Buyers of a small robot car fix their own boards and load to its top platform, which is the part wanted here. It rests on four posts with M3 threads in their ends, at (±47.5, ±71.1) mm from its centre, and must cover wheels whose corners reach 92.6 mm from that centre, yet stay inside a 210 mm circle. The load is 0.5 kg with its centre of mass up to 50 mm off the middle, accessories fix with M3 screws, leads with plugs up to 12 mm across come up from below, the car is used indoors and dry, and 5,000 platforms are needed a year.

A plain disc does this job, laser-cut from 2.5 mm plywood. At 190 mm across it covers the wheels by 2.4 mm and stays well inside the permitted circle.

For strength I let only half the deck carry the load between two posts 142 mm apart. The moment is 4.9 × 142/4 = 174 N mm. Beyond the central opening and the holes 70 mm of width remains, so the stress is 174/73 = 2.4 MPa, which is low for plywood.

Since nobody knows the buyer's boards, M3 clearance holes of 3.2 mm are spread widely. They lie on a ring of 85.5 mm radius at 11.25° steps, in which the post holes are simply the outermost ones, and in two cross rows of five at 9.5 mm pitch. One end also has a row of five at 4.8 mm and a group of four on 23.5 × 29 mm.

Plugs pass through four 14.5 mm holes or the 38 mm opening in the middle.

The model, in FreeCAD:

```python
"""Upper deck."""

from math import cos, radians, sin

import FreeCAD as App
import Part
from FreeCAD import Vector

DECK_D = 190
PLY = 2.5  # thin hobby plywood, bought in
OPENING_D = 38
HOLE_D = 3.2  # M3 clearance
RING_R = 85.5
RING_STEP = 360 / 32
RING_STEPS = 5  # from the middle of each end out to the posts
ROW_X, ROW_PITCH, ROW_HOLES = 38, 9.5, 5
SENSOR_X, SENSOR_PITCH = 88, 4.8
CABLE_HOLE_D = 14.5
CABLE_HOLE_X, CABLE_HOLE_Y = (38, -57), 38
CASTER_X, CASTER_HOLES = 66, (23.5, 29)


def polar(r, angle):
    return (r * cos(radians(angle)), r * sin(radians(angle)))


def circle(d, x=0, y=0):
    return Part.Wire(Part.makeCircle(d / 2, Vector(x, y, 0)))


def deck_face(caster_ends):
    """The disc with all its holes; its sensor row lies toward +x, and caster_ends lists the ends (1 or -1) that get the group of four."""
    wires = [circle(DECK_D), circle(OPENING_D)]
    wires += [circle(CABLE_HOLE_D, x, side * CABLE_HOLE_Y) for x in CABLE_HOLE_X for side in (-1, 1)]

    ring = [end + k * RING_STEP for end in (0, 180) for k in range(-RING_STEPS, RING_STEPS + 1) if end or k]
    holes = [polar(RING_R, angle) for angle in ring]
    for i in range(ROW_HOLES):
        step = i - (ROW_HOLES - 1) / 2
        holes += [(side * ROW_X, step * ROW_PITCH) for side in (-1, 1)]
        holes.append((SENSOR_X, step * SENSOR_PITCH))
    dx, dy = CASTER_HOLES
    holes += [
        (end * CASTER_X + sx * dx / 2, sy * dy / 2)
        for end in caster_ends
        for sx in (-1, 1)
        for sy in (-1, 1)
    ]
    wires += [circle(HOLE_D, x, y) for x, y in holes]
    return Part.makeFace(wires, "Part::FaceMakerBullseye")


result = deck_face([1]).extrude(Vector(0, 0, PLY))
Part.show(result)
```
